Ahead of a drone's elevon the wing needs a closing wall that also carries the hinges. The hinge line runs from x = -237, y = 513 to x = -368, y = 980, with x forward and y outboard. Hinge knuckles 4 mm in diameter turn on it at y = 545, 765 and 945, and from each a leaf 12 mm wide and 2 mm thick reaches 15 mm forward. The elevon is fitted by moving it straight forward along x. Ribs 3 mm thick stand at y = 509 and 984, and three more end against the wall's front. The skins are 11 to 13 mm apart. If the servo stalls, a hinge pulls with 20 N. Make 120 a year, two for each aircraft.

A straight wall of nearly constant height is a job for flat stock: 3 mm birch plywood, laser-cut, about 489 mm long, so it just fits between the end ribs. Its rear face lies 2.5 mm ahead of the hinge line, which leaves 0.5 mm to the knuckles.

The three slots are 2.16 mm high, a glue fit on the leaves, but 22 mm long for leaves only 12 mm wide. The hinge line is swept 15.7 degrees, so a leaf that moves along x drifts 15 × tan 15.7° = 4.2 mm sideways on its way in. Five millimetres at each end allow for that. The slots are tilted to follow the hinge line's rise.

Between 4.3 and 5.4 mm of wood remains above and below each slot, least under the middle one. A block against the wall's front, wider than the slot, can spread the 20 N pull over it.

The model, in OpenSCAD:

```openscad
// Rear web, lying flat: x runs outboard along the wall from its inner end, y is the height over the ground the aircraft stands on, and z points forward from the middle of the wall's thickness.

$fn = 96;

PLY = 3;
BOND = 0.08;  // glue line
UPPER = 1;
LOWER = -1;
BOOM_Y = 390;
ROOT_Y = 425;
ROOT_GAP = 0.4;
LEADING_X = 94;  // at the boom
LEADING_SWEEP = 29;
THICKNESS = 0.12;  // of the chord, inside the skins
WING = [  // y, trailing edge's x and z, incidence
    [0, -310, 244, 4], [60, -298, 245, 4], [100, -274, 248, 4], [145, -257, 250, 4],
    [200, -251, 251, 4], [280, -253, 251, 4], [360, -260, 251, 4], [425, -274, 251, 3.8],
    [624, -327, 257, 3.1], [823, -380, 263, 2.4], [1022, -433, 269, 1.7]
];
RIB_YS = [ROOT_Y + ROOT_GAP + 1.6, 448, 509, 567, 720, 850, 984];
HINGE = [[-237, 513], [-368, 980]];  // ends of the elevon's hinge line
WEB_SETBACK = 2.5;
HINGE_YS = [545, 765, 945];
LEAF_WIDTH = 12;
LEAF_THICK = 2;
eps = 0.1;

function unit(v) = v / norm(v);

function mean_rate(a, b) = a * b > 0 ? 2 * a * b / (a + b) : 0;

// The row at x, on curves that pass through the given rows and never overshoot them.
function between(rows, x) =
    let (
        last = len(rows) - 2,
        k = min(max(len([for (row = rows) if (row[0] <= x) row]) - 1, 0), last),
        step = rows[k + 1][0] - rows[k][0],
        t = (x - rows[k][0]) / step
    )
    [for (i = [1 : len(rows[0]) - 1])
        let (
            rates = [for (j = [max(k - 1, 0), k, min(k + 1, last)])
                (rows[j + 1][i] - rows[j][i]) / (rows[j + 1][0] - rows[j][0])],
            p = mean_rate(rates[0], rates[1]) * step,
            q = mean_rate(rates[1], rates[2]) * step,
            a = rows[k][i],
            b = rows[k + 1][i]
        )
        pow(1 - t, 2) * ((1 + 2 * t) * a + t * p) + t * t * ((3 - 2 * t) * b + (t - 1) * q)];

// Places from start to end that crowd toward both ends.
function spaced(start, end, count) =
    [for (k = [0 : count]) start + (end - start) * (1 - cos(180 * k / count)) / 2];

// Half thickness of a NACA four-digit section of thickness 1 at the share u of its chord.
function foil(u) =
    5 * (0.2969 * sqrt(u) - 0.126 * u - 0.3516 * pow(u, 2) + 0.2843 * pow(u, 3) - 0.1036 * pow(u, 4));

// Leading and trailing edge's x, the trailing edge's z and the chord's slope.
function chord(y) =
    let (
        row = between(WING, abs(y)),
        nose = LEADING_X - (norm([y, 8]) - BOOM_Y) * tan(LEADING_SWEEP)
    )
    [nose, row[0], row[1], tan(row[2])];

// Middle height and half depth of the room inside the wing's skins.
function airframe(x, y) =
    let (
        c = chord(y),
        nose = c[0],
        tail = c[1],
        z = c[2],
        slope = c[3],
        length = nose - tail,
        u = (nose - x) / length,
        half = THICKNESS * length * foil(u) * (1 - 0.35 * u * u),
        camber = (0.34 - 0.42 * u) * half
    )
    [z + slope * (x - tail) + camber, half];

function middle_z(x, y) = airframe(x, y)[0];

// Height of the inside of the upper or lower skin.
function inner_z(x, y, side) =
    let (room = airframe(x, y))
    room[0] + side * (room[1] + BOND / 4);

// Upright depth of the glue line, which is measured square to the skin.
function bond_depth(x, y, side) =
    BOND * norm([
        (inner_z(x + 0.1, y, side) - inner_z(x - 0.1, y, side)) / 0.2,
        (inner_z(x, y + 0.1, side) - inner_z(x, y - 0.1, side)) / 0.2,
        1
    ]);

HINGE_ENDS = [for (p = HINGE) [p[0], p[1], middle_z(p[0], p[1])]];
HINGE_WAY = unit(HINGE_ENDS[1] - HINGE_ENDS[0]);
HINGE_AHEAD = unit([HINGE_WAY[1], -HINGE_WAY[0], 0]);

// The point at station y on a line so far ahead of the hinge line.
function on_hinge(y, ahead = 0) =
    let (start = HINGE_ENDS[0] + HINGE_AHEAD * ahead)
    start + HINGE_WAY * ((y - start[1]) / HINGE_WAY[1]);

function plan(point) = [point[0], point[1]];

REAR_WEB_ENDS = [for (y = [RIB_YS[2] + 2.1, RIB_YS[6] - 2.1])
    plan(on_hinge(y, WEB_SETBACK + PLY / 2))];
REAR_WEB_LENGTH = norm(REAR_WEB_ENDS[1] - REAR_WEB_ENDS[0]);
REAR_WEB_WAY = unit(REAR_WEB_ENDS[1] - REAR_WEB_ENDS[0]);
REAR_WEB_AHEAD = [REAR_WEB_WAY[1], -REAR_WEB_WAY[0]];

function reach(s, side, face) =
    let (p = REAR_WEB_ENDS[0] + REAR_WEB_WAY * s + REAR_WEB_AHEAD * face)
    side * inner_z(p[0], p[1], side) - bond_depth(p[0], p[1], side);

// How far the web reaches toward the upper or lower skin at s.
function plate_edge(s, side) =
    side * min(reach(s, side, PLY / 2), reach(s, side, -PLY / 2));

// The outline between the skins.
module plate_outline(start, end) {
    places = spaced(start, end, max(16, round((end - start) / 7)));
    polygon(concat(
        [for (s = places) [s, plate_edge(s, LOWER)]],
        [for (i = [len(places) - 1 : -1 : 0]) [places[i], plate_edge(places[i], UPPER)]]
    ));
}

// Slots for the hinges' leaves, long enough to slide them in along the chord.
module leaf_slots() {
    for (y = HINGE_YS) {
        leaf = on_hinge(y);
        translate([(plan(leaf) - REAR_WEB_ENDS[0]) * REAR_WEB_WAY, leaf[2], 0])
            rotate([0, 0, asin(HINGE_WAY[2])])
                cube([LEAF_WIDTH + 10, LEAF_THICK + 2 * BOND, PLY + 2 * eps], center = true);
    }
}

difference() {
    linear_extrude(height = PLY, center = true)
        plate_outline(0, REAR_WEB_LENGTH);
    leaf_slots();
}
```
